A 1U enclosure hangs in a 19-inch rack from one of these at each side. Datum: outer face of the case wall, the plane where the ear's front meets it, and half height. Sizes in mm.

- Rack to EIA-310: M6 screws 10.05 out from the wall, 31.75 apart in height. The outer edge is 18.8 out. The rack opening leaves 2.5 beside the wall.
- Case wall: M4 threads at 64, 84, 104 and 124 behind the front, 8 above half height on both sides of the case.
- Screws for the wall: M4 × 5, undercut countersunk head, 7.5 across and 1.2 deep.
- The case must mount at two depths, 20 apart.
- The cover's skirt comes down to 14.8 above half height.
- Each carries half of a 65 N box, whose mass lies mostly behind the rack posts, and half of 30 N of cords ahead of them.
- Indoors. Needed: 8,000 a year, left and right together.

With 2.5 mm between wall and rack opening, the leg can be 2 mm thick at most once tolerances are counted, and its screws must be flush. It is 2 mm DC01 with M4 holes countersunk for the undercut heads; an ordinary ISO head, up to 8.4 mm across, would stand proud.

Three screws hold the leg while the wall has four threads. Moving the ear back by one thread gives the second depth. The hole pattern is repeated 8 mm below half height, so the same ear turned over fits the other side. One progressive die then makes all 8,000, followed by tumbling and powder coat.

The leg is 112 mm long to spread the box's moment over screws 40 mm apart, and 28 mm high, which passes 0.8 mm under the skirt. The front plate is 43.6 mm high, with 10.3 × 7 mm slots for the rack screws. The fold between plate and leg is twisted by the overhung weight, so it gets a load test.

CAD program (CadQuery, mm):

```python
"""Rack ear. The origin is where the chassis' wall meets the ear's front, at half height."""

import cadquery as cq

SIDES = (-1, 1)
PLATE = 2
BEND_R = 1
SINK = {3: (5.5, 4.1), 4: (7.5, 5.2)}       # countersink and its hole, by thread
RACK_W, HEIGHT, RACK_HOLES_X, RACK_HOLES_Z = 482.6, 43.6, 465.1, 31.75
EAR_SLOT, EAR_R = (10.3, 7), 2
EAR_LEG, EAR_LEG_H = 112, 28
EAR_SCREWS_Y = (64, 84, 104, 124)           # three of the four: two depths in the rack
EAR_ROW = 8                                 # rows above and below the middle: one ear serves both sides, by its upper row
WALL_X = 222.5

edge, root = RACK_W / 2 - WALL_X, PLATE + BEND_R

plate = (
    cq.Workplane("XZ")
    .center((root + edge) / 2, 0)
    .rect(edge - root, HEIGHT)
    .extrude(-PLATE)
    .edges("|Y and >X")
    .fillet(EAR_R)
)
slots = (
    cq.Workplane("XZ")
    .pushPoints([(RACK_HOLES_X / 2 - WALL_X, s * RACK_HOLES_Z / 2) for s in SIDES])
    .slot2D(*EAR_SLOT)
    .extrude(-PLATE)
)

# Folded leg, its bend running into the plate
leg = (
    cq.Workplane("XY")
    .moveTo(root + 1, 0)
    .lineTo(root, 0)
    .tangentArcPoint((0, root), relative=False)
    .lineTo(0, EAR_LEG)
    .lineTo(PLATE, EAR_LEG)
    .lineTo(PLATE, root)
    .tangentArcPoint((root, PLATE), relative=False)
    .lineTo(root + 1, PLATE)
    .close()
    .extrude(EAR_LEG_H / 2, both=True)
    .edges("|X and >Y")
    .fillet(EAR_R)
)
sink_d, hole_d = SINK[4]
leg = (
    leg.copyWorkplane(cq.Workplane("YZ", origin=(PLATE, 0, 0)))
    .pushPoints([(y, s * EAR_ROW) for y in EAR_SCREWS_Y[:3] for s in SIDES])
    .cskHole(hole_d, sink_d, 90, PLATE)
)

result = plate.cut(slots).union(leg)
```
